- Seals the battery hatch of a survey boat that is opened several times a day.
- Datum: rim's top face, z = 0; centre line; x = 0 at the opening's forward edge, x aft.
- Opening, half plan as corners (x, y, radius): (0, 81, 48), (268, 100, 900), (348, 100, 24). Nothing may overhang it.
- Lid: a flat metal ring comes down to hard stops at z = 3.0. Between the stops it may bow up by about 1 mm.
- Stops: 13 mm across, centred at (60, ±100) and (323, ±114).
- Closing force: four hand knobs. Keep the total low, so that the lid stays flat.
- Exposure: sun, salt water, grit; 70 °C.
- Yearly need: 300.

The lid stops at 3 mm but may bow to about 4 mm between the knobs, so the seal must work over that whole range. A 5 mm sponge is squeezed by 40% at the stops and still by about 20% where the ring bows most.

Soft closed-cell EPDM keeps the force down and doesn't soak up water. At 25% squeeze this grade presses with at most 35 kPa. Over a ring about 1,030 mm round and 7 mm wide, that is roughly 250 N. The deeper squeeze at the stops adds to it, so I allow 400 N, or 100 N a knob.

The inner edge stands 0.5 mm back from the opening, so packs don't catch it. With 7 mm of width the outer edge just reaches the aft stops, and more width would foul them.

It is one closed ring without a joint that could leak, cut from flat sponge on a steel-rule die and bonded to the rim.

The model, in build123d:

```python
"""Hatch gasket. x is the boat's own here: the opening's forward edge, the brief's x = 0, lies at x = 502."""

import math
from build123d import *

GASKET = 5
OPENING_PLAN = [(502, 81, 48), (770, 100, 900), (850, 100, 24)]  # the packs lift straight out through it
GASKET_INSET = 0.5
GASKET_WIDTH = 7


def both_sides(half):
    """The whole outline of a half plan."""
    return half + [(x, -y, r) for x, y, r in reversed(half)]


def outline(corners, z=0.0, inset=0.0):
    """A level face bounded by straights and arcs: the polygon of corners (x, y, radius), moved inward by inset."""
    points = [Vector(x, y, z) for x, y, _ in corners]
    radii = [r for *_, r in corners]
    if sum(a.cross(b).Z for a, b in zip(points, points[1:] + points[:1])) < 0:
        points, radii = points[::-1], radii[::-1]
    arcs = []
    for before, p, after, r in zip(points[-1:] + points[:-1], points, points[1:] + points[:1], radii):
        a, b = (p - before).normalized(), (after - p).normalized()
        half = math.atan2(a.cross(b).Z, a.dot(b)) / 2
        inward = Vector(0, 0, 1).cross(a + b).normalized()
        p, r = p + inward * (inset / math.cos(half)), math.copysign(r, half) - inset
        arcs.append((p - a * (r * math.tan(half)), p + inward * (r / math.cos(half) - r), p + b * (r * math.tan(half))))
    rim = []
    for arc, following in zip(arcs, arcs[1:] + arcs[:1]):
        rim += [Edge.make_three_point_arc(*arc), Edge.make_line(arc[2], following[0])]
    return Face(Wire(rim))


def slab(corners, z0, z1, inset=0.0):
    return Solid.extrude(outline(corners, z0, inset), (0, 0, z1 - z0))


with BuildPart() as gasket:
    add(slab(both_sides(OPENING_PLAN), 0, GASKET, -GASKET_INSET - GASKET_WIDTH))
    add(slab(both_sides(OPENING_PLAN), 0, GASKET, -GASKET_INSET), mode=Mode.SUBTRACT)

result = gasket.part
```
